Shoulder and elbow of our robot each need an end stop: a peg in the lower arm whose rubber buffer runs against lugs on the next link. Design the peg, the same for both joints, 800 a year.

The arm is ductile iron. Each peg stands in a boss 64 mm across, with 48 mm of solid metal behind its machined face. The buffer is a bought urethane sleeve, 35 mm bore, 50 outside and 30 long, made to be stretched by about 1 mm onto its peg. It must sit from 6 to 36 mm in front of the face. If a motor drives into the stop at its peak, the elbow's lug pushes with 71 kN at 21 mm from the face, and the shoulder's with 68 kN at 26 mm. It must not bend or work loose.

The worst case is the shoulder: 68 kN x 26 mm = 1.77 kN m at the boss's face. The buffer asks for a peg of about 36 mm, and at that size the bending stress is 386 MPa. Mild steel would yield, so I take 42CrMo4, which is sold hardened and tempered.

The peg is a cylinder, 36.04 mm across and 82 long, with one shallow flat. 44 mm go into the arm, in a 36 mm bore, and 38 stand out, which is 2 mm more than the buffer's far end. The 0.04 mm of interference holds the peg without a screw or a thread to weaken it. A step or shoulder at the face would only put a notch where the moment is greatest.

The flat is the way out for the air. The bore is blind, with 4 mm of metal under it, and under a fully round peg with 0.5 mm still to go the shut-in air is squeezed to 1/88 of its room and pushes on peg and floor with about 9 kN. So the peg has a flat 0.8 mm deep along its side, from the inner end to 46 mm, which is 2 mm past the boss's face. It is deeper than the end's chamfer, so that it opens the end face too, and it takes a tenth of the seat's girth. The flat is set to face the joint's axis, where the lug's push hardly bends the peg.

It is turned, parted off and ground to size for the press fit. Then the flat is milled, and its edges are deburred so that they don't score the bore. Both ends have a 0.5 mm chamfer, which starts the peg in its bore and the buffer on the peg. It is blackened.

The part in CadQuery (millimetres):

```python
"""Stop peg. It stands on its inner end: z = 0 is the floor of its bore, and the boss's face lies at z = 44."""

import cadquery as cq

LEAD_IN = 0.5

PEG_D = 36
PEG_IN = 44
PEG_OUT = 38
PEG = (PEG_D + 0.04, PEG_IN + PEG_OUT)
# The flat lets the air out of the blind bore. It is set to face the joint's axis
FLAT_DEEP = 0.8  # more than the lead-in, so that it opens the end face too
FLAT_END = PEG_IN + 2  # past the boss's face, and short of the buffer
FLAT_AT = PEG[0] / 2 - FLAT_DEEP
FLAT = [(-PEG_D, -PEG_D / 2), (-FLAT_AT, -PEG_D / 2), (-FLAT_AT, PEG_D / 2), (-PEG_D, PEG_D / 2)]

peg = cq.Workplane("XY").circle(PEG[0] / 2).extrude(PEG[1]).edges("%CIRCLE").chamfer(LEAD_IN)
flat = cq.Workplane("XY").workplane(offset=-1).polyline(FLAT).close().extrude(FLAT_END + 1)
result = peg.cut(flat)
```
